Holds a drone's two downward sensors under its nose. Datum: midway between the rear pair of hull screws, on the hull's seat; x forward, z up.
- Hull: 2.2 mm thread-forming screws come down at (0, ±22.2) and (33, ±22.2). Behind x = 27 the hull's ceiling lies at z = 9, but 6.8 mm bosses reach down to the seat round the rear screws.
- The hull's air grille needs free room ahead of x = 37.8, above z = -6.4.
- Camera at x = 27, lens barrel 14.4 mm; flow sensor at x = 7, barrel 8.4 mm. Each sits on an 18 × 30 board with holes at y = ±12.5, and its barrel ends 6.3 below the board.
- Leads leave upward at x = 0.
- Stay above the belly's level, z = -25.
- Outdoors, splashes, -20 to +50 °C; handling loads only. 500 a year.

Both sensors must look down past the housing's floor without seeing it. Two pairs of bosses hold the boards 6.6 mm above the outer face, so each barrel ends only 0.3 mm inside it, in a hole 0.6 mm larger than itself.

The housing is an open-topped tub in PC-ABS, 19 mm deep below the seat, with a 1.8 mm floor and 2 mm walls. All posts, bosses and windows lie along one pull, so a two-plate mould parted at the seat makes it.

Four posts take the hull's screws from above, which leaves no heads on the outside. Behind the camera a collar rises to 0.1 mm under the hull's ceiling and closes the gap there; two round cut-outs in it clear the hull's bosses. The front is cut back above the floor to leave the grille open. The flanks swell to about 50 mm wide at the seat, and their lower edges rise toward the rear.

Solid flanks would be up to 4 mm thick, twice the other walls, and would sink on their visible faces. So the tub's inside follows them at 2 mm, and the collar stands on their walls. The step round the floor's outer edge would by itself leave only 1 mm between floor and walls: a 1.8 mm chamfer in the corner inside brings that back to 1.8 mm.

CAD program (CadQuery, mm):

```python
"""Chin housing. The brief's datum lies at (65, 0, 79) here."""

import math
import cadquery as cq

SIDES = (1, -1)
DRAFT = 1
PILOT = {2.2: 1.76}
BOSS_D = 4.6
WALL = 1.8
HULL_Z = 72.7
JAW_Z = 88
CHIN_X, CHIN_HALF, CHIN_Z, CHIN_TOP = (60, 105.8), 23, 60, 79
CHIN_POSTS = [(x, s * 22.2) for x in (65, 98) for s in SIDES]
LENSES = ((92, 15), (72, 9))  # x and window of the camera and the flow sensor


def tan(degrees):
    return math.tan(math.radians(degrees))


def rounded(points, z=0):
    """A closed wire through corners (x, y, radius) at height z."""
    spots, arcs, ends = [cq.Vector(x, y, z) for x, y, _ in points], [], []
    for k, (here, (_, _, r)) in enumerate(zip(spots, points)):
        back = (spots[k - 1] - here).normalized()
        on = (spots[(k + 1) % len(spots)] - here).normalized()
        half = math.acos(back.dot(on)) / 2
        a, b = here + back * (r / math.tan(half)), here + on * (r / math.tan(half))
        middle = here + (back + on).normalized() * (r / math.sin(half) - r)
        ends.append((a, b))
        arcs.append([cq.Edge.makeThreePointArc(a, middle, b)] if r else [])
    edges = []
    for k, arc in enumerate(arcs):
        edges += [*arc, cq.Edge.makeLine(ends[k][1], ends[(k + 1) % len(ends)][0])]
    return cq.Wire.assembleEdges(edges)


def plan(half, z, inset=0):
    """The outline at height z, with every edge moved in by inset."""
    (x0, y, r0), (x1, _, r1) = half
    x0, x1, y = x0 + inset, x1 - inset, y - inset
    r0, r1 = [r and max(r - inset, 0.4) for r in (r0, r1)]
    return rounded([(x0, -y, r0), (x1, -y, r1), (x1, y, r1), (x0, y, r0)], z)


def walls(half, z0, z1, inset=0, draft=0):
    """A prism on an outline; it narrows from z0 toward z1."""
    return cq.Solid.makeLoft([plan(half, z0, inset), plan(half, z1, inset + abs(z1 - z0) * tan(draft))], True)


def slab(xs, y, zs, r=0, draft=0):
    """A block with upright corners rounded; it narrows from the first z toward the second."""
    return walls(((xs[0], y, r), (xs[1], y, r)), *zs, draft=draft)


def rods(d, zs, spots, draft):
    """Round bosses or holes; they narrow from the first z toward the second."""
    height = abs(zs[1] - zs[0])
    rod = cq.Solid.makeCone(
        d / 2, d / 2 - height * tan(draft), height, cq.Vector(0, 0, zs[0]), cq.Vector(0, 0, zs[1] - zs[0])
    )
    return cq.Workplane("XY").pushPoints(spots).eachpoint(lambda loc: rod.moved(loc))


def pilots(screw, zs, spots):
    """Cored holes for thread-forming screws, from their mouths inward."""
    return rods(PILOT[screw], zs, spots, 0.55)


def along(profile, y):
    """A prism along y on corners (x, z) or (x, z, radius)."""
    wire = rounded([(*c, 0)[:3] for c in profile], -y)
    prism = cq.Solid.extrudeLinear(wire, [], cq.Vector(0, 0, 2 * y))
    return cq.Workplane(obj=prism).rotate((0, 0, 0), (1, 0, 0), 90)


CHIN = ((CHIN_X[0], CHIN_HALF, 3), (CHIN_X[1], CHIN_HALF, 4))
LENS_SCREWS = [(x, s * 12.5) for x, _ in LENSES for s in SIDES]
LENS_Z = CHIN_Z + 6.6


def chin_notch():
    """Room for the hull's grille."""
    return slab((102.8, 110), 30, (HULL_Z - 0.1, JAW_Z), draft=-DRAFT)


swoop = ((CHIN_X[0] - 1.5, CHIN_TOP), (CHIN_X[0] - 1.5, 76.5), (65, 69, 14), (96, 64.6), (96, CHIN_TOP))
hollow = ((59.5, JAW_Z + 1), (59.5, 78.4), (66, 70.9, 12), (97, 66.5), (97, JAW_Z + 1))  # 2 inside the swoop
# The tub's inside: z and inset. The last two rows chamfer the corner at the floor, which the step outside makes thin
rows = ((JAW_Z + 1, WALL), (CHIN_Z + 2 * WALL, 2.25), (CHIN_Z + WALL, 2.25 + WALL))
room = (
    along(hollow, 30)
    .intersect(slab((CHIN_X[0] + 0.6, 94.2), CHIN_HALF + 0.2, (JAW_Z + 1, 60), 1, 1.5))  # leaves the flanks 2 thick
    .union(cq.Solid.makeLoft([plan(CHIN, z, k) for z, k in rows], True))
    .cut(rods(4.4, (CHIN_TOP, CHIN_Z), CHIN_POSTS, -0.6))
)
chin = (
    along(swoop, 30)
    .intersect(slab((CHIN_X[0] - 1.2, 97), 25, (CHIN_TOP, 60), 2, 2))
    .union(walls(CHIN, CHIN_TOP, CHIN_Z + 2, 0, DRAFT))
    .union(walls(CHIN, CHIN_Z + 2.5, CHIN_Z, 1.3, DRAFT))
    .union(slab((CHIN_X[0] - 0.8, 91.6), CHIN_HALF + 1.8, (CHIN_TOP - 0.5, JAW_Z - 0.1), 2.5, DRAFT))  # collar, on the flanks' walls
    .union(rods(5, (CHIN_TOP, CHIN_Z + 2), CHIN_POSTS, 0.6))
    .cut(room)
    .cut(rods(7.4, (CHIN_TOP, JAW_Z + 1), CHIN_POSTS[:2], -DRAFT))
    .cut(chin_notch())
    .cut(pilots(2.2, (CHIN_TOP, CHIN_Z + 4), CHIN_POSTS))
    .union(rods(BOSS_D, (LENS_Z, CHIN_Z + 1), LENS_SCREWS, -DRAFT))
    .cut(pilots(2.2, (LENS_Z, CHIN_Z + 1), LENS_SCREWS))
)
for x, d in LENSES:
    chin = chin.cut(cq.Workplane("XY", origin=(x, 0, CHIN_Z - 1)).circle(d / 2).extrude(4))

result = chin
```
